On the upright of a pallet strapper's arch, a straight guide leads the tip of a 16 × 0.8 mm polyester strap upward at 2 m/s and lets the strap out toward the load when it is tightened. It sits on a flat steel face between two curved guides whose ends are 1,006 mm apart; their channels are 18 mm wide with the floor 5 mm above that face. Two elastic closing strips snap into it, each with a dovetail root centred 12.6 mm from the middle, 1.4 wide at the neck, 2.4 at the foot and 4.5 deep, and it must stay flat from 5 to 40 °C when fitted at about 20 °C; 30 a year.

Low friction and a constant section point to HDPE profile, extruded and sawn to 1,004 so that 1 mm stays free at each end. The section is 30 wide and 12.5 high, with the 18 mm channel and both dovetails in it.

A strap tip catches on any step. Both ends therefore widen from 18 toward 21 over the last 25 mm, and are cut back at 45°, which leaves 20.4 where the floor ends. This helps only at the lower end, where the tip comes in; the upper end is made alike so that the guide can be fitted either way up. At the upper end the tip runs on into the next curved guide. That guide's mouth is still 18 wide, so its square edges stand 1.2 mm inside this guide's walls on each side and can catch the tip. Its designer is therefore asked to widen the mouth, before the guides are made, from 18 to 22 over its first 12 mm, which puts the edges 0.8 mm outside the 20.4 on each side. A mouth of 21 would leave 0.3, which a small error in the screw holes uses up.

HDPE grows about 0.4 % over 20 K, and screws hold it back. The steel behind lets it bulge only outward, as a strip clamped at each screw. Five M4 countersunk screws at 236 pitch put buckling at about 0.76 %. Four, at 315, would bring it down to 0.43 %, which is too close. The screws' heads sink into the 5 mm floor, out of the strap's way.

The part in build123d (millimetres):

```python
"""Right track, drawn lying down: x runs up the arch from the lower end, z from the steel face toward the load."""

from build123d import *

X = Vector(1, 0, 0)
Y = Vector(0, 1, 0)
Z = Vector(0, 0, 1)
CUT = Mode.SUBTRACT
CLEAR = {4: 4.5, 5: 5.5, 6: 6.6, 8: 9, 10: 11, 12: 13.5, 14: 15.5, 16: 17.5, 20: 22}  # ISO 273, medium
SINK = 2.24  # ISO 10642: head over thread


def spaced(first, last, count):
    return [first + (last - first) * k / (count - 1) for k in range(count)]


BAR = 50
SILL_Z = 991
LANCE_H = 30
LANCE_Z = 845
LANCE_TIP = -825
LANCE_TRAVEL = 1500
DECK_Z = SILL_Z + BAR / 2
DECK_T = 12
DECK_TOP = DECK_Z + DECK_T
SEAT_DEEP = 1
HEAD_RAIL_Z = DECK_TOP - SEAT_DEEP
BLOCK_H = 30
HEAD_Z = HEAD_RAIL_Z + BLOCK_H - SEAT_DEEP
HEAD_TOP = 1783
HEAD_MID = (HEAD_Z + HEAD_TOP) / 2
SEALER_H = 300
TRACK_W, TRACK_H, TRACK_WALL, TRACK_FLOOR, TRACK_ROOM, TRACK_END = 30, 14, 12.5, 5, 18, 30  # TRACK_H is over the flaps
FLAP_Y = 12.6
FLAP_NECK = 1.4
FLAP_FOOT = 2.4
FLAP_ROOT = 8
FUNNEL_W, FUNNEL_L, MOUTH_L = 21, 25, 85  # flared ends; MOUTH_L belongs to another track
BEND_R = 60
BEND_LEG = 150
BEND_SIZE = BEND_R + TRACK_H
ARCH_SECTION = (120, 100, 4)
ARCH_LEFT = -780
ARCH_RIGHT = 880
ARCH_TOP = 2225
ARCH_UNDER = ARCH_TOP - ARCH_SECTION[0]
TRACK_Z = LANCE_Z + LANCE_H
CATCHER_X = LANCE_TIP + LANCE_TRAVEL + 5
TRACKS = {"Left": (ARCH_UNDER - BEND_LEG - HEAD_TOP - 12, 2), "Top": (ARCH_RIGHT - ARCH_LEFT - BEND_SIZE - BEND_LEG - 2, 7), "Right": (ARCH_UNDER - TRACK_Z - BEND_SIZE - BEND_LEG - 2, 5),
          "Head": (HEAD_TOP - HEAD_MID - SEALER_H / 2 - 2, 2), "Lance": (LANCE_TRAVEL - 100, 7), "Catcher": (ARCH_RIGHT - BEND_SIZE - CATCHER_X - 1, 2)}  # length, and screws enough to keep a warm track flat


def facing(point, way):
    """The plane through a point that looks along a way."""
    return Plane(point, x_dir=Y if abs(Vector(way).X) > 0.9 else X if abs(Vector(way).X) < 1e-6 else Y, z_dir=way)


def countersink(points, way, thread, depth, sunk=0):
    with Locations(*[facing(point, -way).location for point in points]):
        CounterSinkHole(CLEAR[thread] / 2, SINK * thread / 2 + sunk, depth, 90)


def outline(plane, corners, radius=0):
    with BuildSketch(plane) as sketch:
        area = sum(a[0] * b[1] - a[1] * b[0] for a, b in zip(corners, [*corners[1:], corners[0]]))
        Polygon(*(corners if area > 0 else corners[::-1]), align=None)
        if radius:
            fillet(sketch.vertices(), radius)
    return sketch.sketch


def mirrored(right):
    return right + [(-x, z) for x, z in right[::-1]]


def track_screws(name):
    length, count = TRACKS[name]
    return spaced(TRACK_END, length - (3 if name == "Left" else 1) * TRACK_END, count)


def funnels(name):
    """Each flared end of a track: its x, the way inward and its length."""
    return [(0, 1, FUNNEL_L), (TRACKS[name][0], -1, MOUTH_L if name == "Lance" else FUNNEL_L)]


def dovetail():
    return [(FLAP_Y + side * wide / 2, z) for side, wide, z in ((1, FLAP_NECK, TRACK_WALL), (1, FLAP_FOOT, FLAP_ROOT), (-1, FLAP_FOOT, FLAP_ROOT), (-1, FLAP_NECK, TRACK_WALL))]


def track_section():
    return mirrored([(TRACK_W / 2, 0), (TRACK_W / 2, TRACK_WALL), *dovetail(), (TRACK_ROOM / 2, TRACK_WALL), (TRACK_ROOM / 2, TRACK_FLOOR)])


name = "Right"

long = TRACKS[name][0]
with BuildPart() as track:
    extrude(outline(Plane.YZ, track_section()), long)
    extrude(outline(Plane.XZ, [(0, 0), (long, 0), (long - TRACK_H, TRACK_H), (TRACK_H, TRACK_H)]), TRACK_W, both=True, mode=Mode.INTERSECT)
    for end, inward, deep in funnels(name):
        extrude(outline(Plane.XY.offset(TRACK_FLOOR), [(end, FUNNEL_W / 2), (end + inward * deep, TRACK_ROOM / 2), (end + inward * deep, -TRACK_ROOM / 2), (end, -FUNNEL_W / 2)]), TRACK_H, mode=CUT)
    countersink([(x, 0, TRACK_FLOOR) for x in track_screws(name)], -Z, 4, TRACK_FLOOR)

result = track.part
```
